Heat from a motor controller has to cross from the back of its circuit board into an aluminium plate, and the two must stay insulated at 48 V. Design what lies between them.

The board is round, 136 mm across; x and y start at its centre. The power transistors lie between x = ±44 and from y = −2 to 31. Allow 20 W. Two motor sockets stand on the board's back at x = ±52, 13 wide. The other sockets lie above y = 40, or more than 20 mm aside from two lines that leave the centre at −35° and 215°. Along those lines the plate runs out to the housing, which starts at radius 84.

Four M3 screws clamp board to plate at (±19, 22) and (±46, −28). The board must lie flat at all four. We build 600 a year, and the technician will part the joint in the field.

The layer must insulate, conduct and fill the unevenness of a board's back. Grease would do only the last two, so I use filled silicone sheet, 3 W/m K, tacky on both sides and 0.5 mm thick. It is cut flat, with no tool to pay for.

A field 89 × 34.2 covers the transistors and stays 1 mm clear of each motor socket. If the heat spreads evenly over it, the sheet's resistance is 0.0005 ÷ (3 × 0.00304) = 0.055 K/W, about 1 K at 20 W.

Two arms, 30 wide, follow the plate at −35° and 215°. They put the same thickness under the two lower screws; without them the board would bend there. They end at 68.5, half a millimetre past the board's edge and well short of the housing. Holes of 3.4 pass the screws, and the corners are rounded by 3.5.

The model, in build123d:

```python
"""Shoulder heat sheet."""

import math
from build123d import *

SEAT_PLAY = 0.15  # of a drive in its housing
SPIGOT = 2.5
LIP = 1  # shoulders beside the rotor's bearings
NOSE_WEB = 3  # of a rotor shaft, between its seal's bore and its circlip's groove
SPRING_HEIGHT = 1.5  # wave spring as fitted
SHIM = 0.8  # under each encoder ring; picked from 0.3 to 1.3 in steps of 0.1, one sheet or two, to set the air between the ring and its encoder chip
BOARD = 1.6
STANDOFF = 10
CLAMP = 1.5
HEAT_SHEET = 0.5
WASHER = 0.5
CLEAR = {2.5: 2.9, 3: 3.4, 4: 4.5, 5: 5.5, 6: 6.6, 8: 9, 10: 11}


class Module:
    """The sizes of one two-axis module. Its two drives are alike.

    In a module, barrel A carries the cap and opens toward +y, barrel B opens toward -z.
    In a drive, z = 0 is the output face, and depths run from there into the housing.
    clock: length of the dowel that clocks a drive, and its reach into the housing. Seals: bore, outside, width.
    x_ring: the joint seal's AS568 number, bore and section. x_groove: diameter and width of its groove. recess_blends: at the rim and the floor of the cap's recess.
    spring: waves, free height, newtons. reader: the output's encoder chip, its pole width and the step between its two tracks. output_pairs: the pole pairs of its master track.
    laminate: the drive board's thickness. deck: its back, along the cap's axis. ear: from and to which radius, and how wide, the heat plate lies on the housing.
    bridge: x and y of a motor socket, and the pitch of its three rows of transistors. way_round: where the leads pass the board's edge.
    """

    def __init__(self, **sizes):
        vars(self).update(sizes)
        self.mouth_a, self.mouth_b = self.seam_a - self.band, self.seam_b - self.band
        self.output_a, self.output_b = self.seam_a + self.nose, self.seam_b + self.nose
        self.rim_d = self.body - SEAT_PLAY
        self.spline_rear = self.output_width + self.cup
        self.spline_front = self.spline_rear - self.spline_width
        self.casing_front = self.spline_rear + self.plate
        self.seat = self.casing_front + self.flange
        self.plate_front, self.plate_floor = self.spline_rear - SPIGOT, self.spline_rear + 0.5
        self.front_bearing = self.plate_floor + self.cam_seal[2] + LIP + SPRING_HEIGHT
        self.stack_front = self.casing_front + SPIGOT + 1 + self.winding
        self.stack_rear = self.stack_front + self.stack
        self.floor = self.stack_rear + self.winding + 1
        self.rear_bearing = self.floor + LIP
        self.casing_rear = self.rear_bearing + self.bearing[2]
        self.brake_rear = self.casing_rear + self.brake_width
        self.shaft_front, self.shaft_rear = self.spline_front - math.ceil(self.clip[2]) - NOSE_WEB - self.tube_seal[2], self.brake_rear + 4.5
        self.cam_rear = self.spline_rear - 0.3
        self.support_rear = self.shaft_rear - 0.5 - SHIM
        self.support_front = self.support_rear - self.tube_bearing[2]
        self.tube_rear = self.shaft_rear + 3.7
        self.board_front = self.brake_rear + STANDOFF
        self.board_rear = self.board_front + BOARD
        self.clamp_rear = self.board_rear + WASHER + CLAMP
        self.key_depths = (self.spline_front + 1 + self.key[1] / 2, self.casing_rear + 1 + self.key[1] / 2)


SHOULDER = Module(
    name="Shoulder", barrel=184, belly=208, band=14, seam_a=118, seam_b=180, wall=9, blend=11,
    rim_y=-52, rim_slant=30, cap_tilt=4, cap_face=107, cap_top=194, cap_round=3, cap_wall=3, recess=(128, 76, 7), recess_blends=(15, 15),
    cap_screw=4, cap_circle=182, notches=(56, 75, 101),  # height of the screw seats along the cap's axis: away from barrel B, at the sides, toward it
    short_inset=2,  # the short screw, toward barrel B, stands so far inside the circle that the gasket runs on outside it
    cover=(164, 17), cover_y=205, opening=124, cover_circle=146,
    nose=45, body=160, circle=146, screws=16, screw=6, mount_length=110, tie_length=90, boss=16, pilot=130, clock=(40, 10),  # drive
    output=114, output_width=28, outer_front=7, link_circle=92, link_screws=12, link_screw=8, link_length=25, web=10, dowel=6, dowel_length=16,
    gear=45, ratio=160, pitch_d=114.3, cup=52, spline_width=19, hub=(72, 8), hub_circle=54, hub_screws=8, hub_screw=10, hub_length=20,
    plate=5, flange=12.5, casing=124, stator=115, stack=25, winding=6.5, air=87, rotor=72, slots=24, lead_r=52, lead=3.5,
    bearing=(45, 58, 7), tube_bearing=(30, 37, 4), shaft_bore=33, abutment=(50, 53), key=(4, 10), clip=(1.75, 42.5, 1.85), tube_bore=25, tube_flange=(56, 9), tube_circle=44, tube_length=16,
    cam_seal=(50, 58, 4), tube_seal=(32, 42, 4), spring=(6, 2.3, 150), x_ring=("165", 164.77, 2.62), x_groove=(164.5, 3.2), reader=("iC-MU", 1.28, 3.6), output_pairs=64, output_ring=56, pole_pairs=80,
    brake=96, brake_width=15, brake_circle=87, small=4, brake_length=20, post_circle=72, encoder_board=82,
    drive_board=136, laminate=2, deck=58, heat_plate=6, ear=(84, 94, 30), ear_angle=-35, ear_screw=12, bridge=(52, 16, 12), board_holes=[(19, 22), (-19, 22), (46, -28), (-46, -28)], way_round=76,
    rated=447, peak=882, speed=80, motor_torque=4.3, motor_rpm=2150, motor_amps=25, brake_torque=5, brake_watts=14, plug=50)
ELBOW = Module(
    name="Elbow", barrel=116, belly=124, band=17, seam_a=96, seam_b=152, wall=6, blend=10,
    rim_y=-33, rim_slant=26, cap_tilt=-1, cap_face=69, cap_top=103, cap_round=7, cap_wall=2.5, recess=(80, 74, 3), recess_blends=(4, 1),
    cap_screw=3, cap_circle=102, notches=(55, 55, 64),
    short_inset=3.5,
    cover=(103, 17), cover_y=160, opening=76, cover_circle=86,
    nose=24, body=107, circle=99, screws=16, screw=4, mount_length=70, tie_length=60, boss=14, pilot=90, clock=(28, 8),  # drive
    output=78, output_width=19.5, outer_front=7, link_circle=62, link_screws=12, link_screw=5, link_length=16, web=7, dowel=4, dowel_length=10,
    gear=32, ratio=160, pitch_d=81.3, cup=38, spline_width=14, hub=(52, 5), hub_circle=39, hub_screws=8, hub_screw=8, hub_length=16,
    plate=3.5, flange=7, casing=90, stator=85, stack=23, winding=5.5, air=63, rotor=51, slots=18, lead_r=37, lead=2.9,
    bearing=(35, 44, 5), tube_bearing=(20, 27, 4), shaft_bore=23, abutment=(38.5, 41), key=(3, 10), clip=(1.5, 33, 1.6), tube_bore=16, tube_flange=(40, 6), tube_circle=30, tube_length=12,
    cam_seal=(40, 47, 4), tube_seal=(22, 28, 4), spring=(5, 2.2, 80), x_ring=("046", 107.67, 1.78), x_groove=(109.9, 2.4), reader=("iC-MU150", 1.5, 3.6), output_pairs=32, output_ring=34, pole_pairs=60,
    brake=66, brake_width=13, brake_circle=59, small=3, brake_length=16, post_circle=58, encoder_board=67,
    drive_board=90, laminate=BOARD, deck=39, heat_plate=5, ear=(42.5, 52, 20), ear_angle=-33, ear_screw=12, bridge=(31, 11, 12), board_holes=[(0, 20), (29, -19), (-29, -19)], way_round=48.5,
    rated=216, peak=372, speed=120, motor_torque=2.4, motor_rpm=3200, motor_amps=21, brake_torque=2.5, brake_watts=10, plug=30)
WRIST = Module(
    name="Wrist", barrel=87, belly=92, band=10, seam_a=70, seam_b=111, wall=4, blend=8,
    rim_y=-29, rim_slant=34, cap_tilt=2, cap_face=67, cap_top=76, cap_round=5, cap_wall=2.5, recess=(57, 51, 3), recess_blends=(4, 1),
    cap_screw=3, cap_circle=73, notches=(59, 53, 58),
    short_inset=2.5,
    cover=(84, 13), cover_y=117, opening=58, cover_circle=68,
    nose=24, body=79, circle=72, screws=12, screw=3, mount_length=60, tie_length=50, boss=9, pilot=64, clock=(24, 5.5),  # drive
    output=52, output_width=14.5, outer_front=4, link_circle=41, link_screws=8, link_screw=4, link_length=12, web=5, dowel=3, dowel_length=8,
    gear=20, ratio=160, pitch_d=50.8, cup=29, spline_width=7.5, hub=(34, 5), hub_circle=26, hub_screws=10, hub_screw=4, hub_length=10,
    plate=3.5, flange=7.5, casing=64, stator=60, stack=10, winding=4.5, air=43, rotor=33, slots=18, lead_r=28, lead=1.7,
    bearing=(25, 32, 4), tube_bearing=(15, 21, 4), shaft_bore=17.5, abutment=(28, 29.5), key=(2, 6), clip=(1.2, 23.9, 1.3), tube_bore=11.5, tube_flange=(30, 5), tube_circle=24, tube_length=10,
    cam_seal=(28, 35, 4), tube_seal=(17, 23, 3), spring=(4, 2.1, 60), x_ring=("042", 82.27, 1.78), x_groove=(81.9, 2.4), reader=("iC-MU", 1.28, 3.6), output_pairs=32, output_ring=29, pole_pairs=45,
    brake=50, brake_width=11, brake_circle=44, small=2.5, brake_length=12, post_circle=45, encoder_board=52,
    drive_board=61, laminate=BOARD, deck=36, heat_plate=4, ear=(30, 38.5, 13), ear_angle=-35, ear_screw=10, bridge=(22.5, 7, 8), board_holes=[(0, 11), (19.5, -13.5), (-19.5, -13.5)], way_round=35,
    rated=49, peak=92, speed=150, motor_torque=0.5, motor_rpm=4000, motor_amps=5.5, brake_torque=0.8, brake_watts=7, plug=15)
MODULES = (SHOULDER, ELBOW, WRIST)
POWER_PLUGS = {50: (32, 13, 26, 10, 3.2), 30: (21, 9, 20, 6.5, 2.6), 15: (14, 6, 15, 4.2, 1.6)}  # socket with its plug in: length, width, height, pitch and hole of its three pins
BRAKE_END = 4  # a motor's socket is so much longer, for the brake's two pins
SMALL_PLUGS = {"Harness socket": (11, 6, 15), "Tool bus socket": (11, 6, 7.5), "Encoder socket": (10, 4.5, 5), "Service socket": (8, 4.5, 6), "Signal socket": (22, 4.5, 5)}


def ear_frames(m):
    """x runs out along each ear of the heat plate; the same in the cap's axes and the board's."""
    return [Rot(0, 0, angle) for angle in (m.ear_angle, 180 - m.ear_angle)]


def motor_socket(m):
    return f"{m.name} motor socket"


def power_socket(amps):
    return f"Power socket {amps} A"


RATINGS = {**{motor_socket(m): m.plug for m in MODULES}, **{power_socket(amps): amps for amps in POWER_PLUGS}}


def socket_box(piece):
    """Length, width and height of a socket with its plug in, and how far its middle lies from its middle pin."""
    if piece in SMALL_PLUGS:
        return *SMALL_PLUGS[piece], 0
    long, wide, high, pitch, hole = POWER_PLUGS[RATINGS[piece]]
    end = BRAKE_END * ("motor" in piece)
    return long + end, wide, high, -end / 2


def heat_outline(m, reach):
    """A field over both bridges, and two arms that run out to reach."""
    (x, y, pitch), wide = m.bridge, m.ear[2]
    with BuildSketch() as outline:
        with Locations((0, y - pitch / 8)):
            Rectangle(2 * x - socket_box(motor_socket(m))[1] - 2, 2.85 * pitch)
        with Locations(ear_frames(m)):
            Rectangle(reach, wide, align=(Align.MIN, Align.CENTER))
        fillet(outline.vertices(), 1.5 if m is WRIST else 3.5)
    return outline.sketch


m = SHOULDER

with BuildPart() as sheet:
    with BuildSketch():
        add(heat_outline(m, min(m.ear[0] - 1, m.drive_board / 2 + 0.5)))
        with Locations(m.board_holes):
            Circle(CLEAR[3] / 2, mode=Mode.SUBTRACT)
    extrude(amount=HEAT_SHEET)

result = sheet.part
```
